A thin shaft brings the flange's rotation through a robot's forearm. At its front end it needs a gear that drives a small pinion beside it.

Zero is the front face of the flanged bush in which the shaft turns; the bush takes the shaft's end thrust through your gear. The shaft is 8 mm thick, ends 8.5 mm ahead of zero and has a 2 × 8 mm key. A casting wall stands at 9 mm. The pinion has 26 teeth of module 1, unshifted, from 0 to 8 mm, at 43 mm centre distance. Just behind the bush's flange, which is 1 mm thick, turns another gear as large as yours.

Torque reaches 2 N m, speed 1,500 rpm, in grease. Make 1,500 a year.

There are 9 mm between bush and wall, so the gear has no room for a hub. It is a plain disc, 8 mm thick, starting 0.1 mm from the bush. That leaves 0.9 mm to the wall and 1.1 mm to the gear behind.

The 43 mm centre distance with 26 teeth of module 1 gives 60 teeth and 62 mm over the tips. The tooth load is only 2 / 0.03 = 67 N. Case-hardened 16MnCr5 is there for wear in grease, not for strength.

The bore is 0.02 mm under the shaft: a light press that keeps so short a gear from rocking. The keyway is broached right through, 2 mm wide and 1 mm deep in the bore. At peak torque the key's flank carries 500 N, roughly 105 MPa in the gear.

CAD program (CadQuery, mm):

```python
"""Rod gear. The bush's front face, the brief's zero, lies at z = 487 here, and z runs forward."""

from math import acos, cos, degrees, pi, radians, sin, tan
import cadquery as cq


def polar(radius, angle):
    return radius * cos(radians(angle)), radius * sin(radians(angle))


LEAD_IN = 0.5
SNUG = 0.02  # a lighter press, for small or thin hubs and for rings that must stay put
BACKLASH = 0.01  # off the teeth of each gear; gears on fixed centres are sorted by tooth thickness, and paired to their bores
KEY_WIDTH, KEY_DEPTH = 2, 1  # in the hub
SHAFT = 8
OUTSIDE = 62
START, END = 487.1, 495.1
MODULE, TEETH = 1, 60


def tooth_gaps(m, count, start, end):
    """What the hob takes out of a blank: 20 degree involute teeth, one of them on +x."""
    pitch = m * count / 2
    base, root, tip = pitch * cos(radians(20)), pitch - m * 1.25, pitch + m * 1.05

    def involute(r):
        angle = acos(base / r)
        return tan(angle) - angle

    def half(r):
        return degrees((m * pi / 2 - BACKLASH) / (2 * pitch) + involute(pitch) - involute(r))

    radii = [root, root + 0.4 * (tip - root), tip]
    left = [polar(r, half(r)) for r in radii]
    right = [polar(r, 360 / count - half(r)) for r in radii]
    gap = (
        cq.Workplane("XY", origin=(0, 0, start))
        .moveTo(*left[0])
        .threePointArc(left[1], left[2])
        .lineTo(*polar(tip + m, 180 / count))
        .lineTo(*right[2])
        .threePointArc(right[1], right[0])
        .close()
        .extrude(end - start)
        .val()
    )
    return cq.Workplane("XY").polarArray(0, 0, 360, count).eachpoint(lambda loc: gap.moved(loc))


blank = (
    cq.Workplane("XY", origin=(0, 0, START))
    .circle(OUTSIDE / 2)
    .circle((SHAFT - SNUG) / 2)
    .extrude(END - START)
    .edges(cq.selectors.RadiusNthSelector(-1))
    .chamfer(LEAD_IN)
    .edges(cq.selectors.RadiusNthSelector(0))
    .chamfer(0.3)
)

keyway = cq.Workplane("XY", origin=(0, 0, START)).box(
    SHAFT / 2 + KEY_DEPTH, KEY_WIDTH, END - START, centered=(False, True, False)
)

result = blank.cut(keyway).cut(tooth_gaps(MODULE, TEETH, START, END))
```
